Each motor unit needs its type, ratings and serial number where a fitter can read them with the unit bolted under its carriage. They go on the flat outer face of one end plate, in laminate.

Measured from the plate's lower edge and centreline, the face is clear up to 35 mm, where the screw recesses begin, and 63 mm to either side. Magnets pass 0.8 mm below the lower edge, so nothing may hang over it. The face gets warm, and coolant mist and wiping cloths reach it. The label goes on after all hot and wet work is done. One a unit, 1,000 a year.

Polyester film with its own adhesive suits a flat, warm face that gets wiped with coolant. An engraved plate would need fixing holes and add thickness for no gain. The film is die-cut, so any outline costs the same.

At 40 x 25 mm it has room for a few lines of ratings and a serial number. Centred 13.5 mm up, it runs from 1 to 26 mm: clear of the lower edge, where the magnets pass, and 9 mm below the screw recesses. A slipping key could still reach that far, but the screws are tightened before the label goes on.

The corners have a 2 mm radius, because square ones are the first to lift under a cloth. The film is 0.1 mm thick and adds next to nothing to the unit's length.

The model, in CadQuery:

```python
"""Label, drawn about its own centre, which sits 13.5 mm above the plate's lower edge; the adhesive face is at Z = 0."""

import cadquery as cq

LABEL_W = 40
LABEL_H = 25
LABEL_T = 0.1
LABEL_R = 2

label = (
    cq.Workplane("XY")
    .rect(LABEL_W, LABEL_H)
    .extrude(LABEL_T)
    .edges("|Z")
    .fillet(LABEL_R)
)

result = label
```
